Two 22 kg batteries ride low in a floor scrubber and slide in from the rear. Design what locates them on the frame.

Each battery is 172 long, 330 wide and 236 high. They stand one behind the other, 345 mm over both. The datum is the middle of the pair, on top of the flat steel frame pan; x points forward. A hold-down strap, 90 wide and 3 thick, runs over them with its underside 242 mm above the pan, and its front end needs an anchorage. Braking and a ramp together push the pair along with 80 N.

The pan has windows at x −105.5 to −15.5, y ±20 to ±146, at x 19.5 to 154.5, y ±20 to ±122, and at x −191.5 to −135.5, y ±50 to ±146, the last pair partly behind the batteries; water must still leave through them. A 12 mm pivot pin is fitted through the floor at x −159.5. 200 a year.

Because the batteries come in from behind, the rear stays open and the other three sides guide. Two flanges 30 mm high stand 334 mm apart, which leaves 2 mm on each side of the cases.

At the front a tongue 130 mm wide is bent up to 260 mm. It stops the batteries, and a 92 × 4 mm slot near its top catches the strap, so the strap needs screws only at the rear. With 80 N at mid-height, 118 mm over the floor, the bend sees 9.4 N m on 87 mm³: about 109 MPa, which 2 mm S235 bears.

The tray is laser-cut and bent from one sheet, welded to the pan and powder coated with the frame. Its floor repeats the two pairs of pan windows that lie wholly under the batteries, and ends at x −168, which leaves 23.5 mm of the rear pair open behind it, so no water stands under the batteries. A 14 mm hole passes the pivot pin.

CAD program (CadQuery, mm):

```python
"""Battery tray."""

import cadquery as cq

SIDES = (-1, 1)
PAN_WINDOWS = [((-360, -270), (20, 146)), ((-235, -100), (20, 122))]  # x and y of those wholly under the batteries, on each side; x here, in CASTER_BEAM_X and in BATTERY_X counts from the drive axle, 254.5 ahead of the middle of the pair
BEAM_T = 4
CASTER_BEAM_WIDTH = 124
CASTER_BEAM_X = -315
BATTERY = (172, 330, 236)
BATTERY_X = (-341, -168)
TRAY_T, STRAP_T, STRAP_HALF, STRAP_GAP = 2, 3, 45, 4
BEND_RADIUS = TRAY_T  # inside the bends
CHEEK_HEIGHT = 30

SWING_WEB = CASTER_BEAM_X - CASTER_BEAM_WIDTH / 2
SWING_X = SWING_WEB - BEAM_T - 33
STRAP_Z = TRAY_T + BATTERY[2] + STRAP_GAP


def block(xs, ys, zs):
    """A block between two x, two y and two z."""
    (x0, x1), (y0, y1), (z0, z1) = sorted(xs), sorted(ys), sorted(zs)
    return cq.Workplane("XY", origin=(x0, y0, z0)).box(x1 - x0, y1 - y0, z1 - z0, centered=False)


def battery_windows(x=0):
    windows = cq.Workplane("XY")
    for (x0, x1), (y0, y1) in PAN_WINDOWS:
        for s in SIDES:
            window = block((x0 - x, x1 - x), (s * y0, s * y1), (-10, 10))
            windows = windows.add(window.edges("|Z").fillet(20))
    return windows.vals()


half, end, wall = BATTERY[1] / 2 + 2 * TRAY_T, BATTERY[0] - 4, BATTERY[0] + 0.5 + 2 * TRAY_T
root = TRAY_T + BEND_RADIUS
middle = sum(BATTERY_X) / 2

# Floor with a cheek bent up along each side
inside = (
    block((-end, end), (TRAY_T - half, half - TRAY_T), (TRAY_T, CHEEK_HEIGHT + 10))
    .edges("|X and <Z")
    .fillet(BEND_RADIUS)
)
tray = (
    block((-end, end), (-half, half), (0, CHEEK_HEIGHT))
    .edges("|X and <Z")
    .fillet(root)
    .cut(inside)
    .edges("|Y and >Z")
    .fillet(10)
)

# End wall, bent up from the floor, with a slot for the strap
end_wall = (
    cq.Workplane("XZ")
    .moveTo(0, 0)
    .lineTo(wall - root, 0)
    .tangentArcPoint((wall, root), relative=False)
    .lineTo(wall, STRAP_Z + 18)
    .lineTo(wall - TRAY_T, STRAP_Z + 18)
    .lineTo(wall - TRAY_T, root)
    .tangentArcPoint((wall - root, TRAY_T), relative=False)
    .lineTo(0, TRAY_T)
    .close()
    .extrude(STRAP_HALF + 20, both=True)
)
tray = tray.union(end_wall).cut(
    block((end, wall + 1), (-STRAP_HALF - 1, STRAP_HALF + 1), (STRAP_Z - 1, STRAP_Z + STRAP_T))
)

# Openings in the floor
tray = tray.cut(
    cq.Workplane("XY", origin=(SWING_X - middle, 0, -10)).circle(14 / 2).extrude(20)
)
for window in battery_windows(middle):
    tray = tray.cut(cq.Workplane(obj=window))

result = tray
```
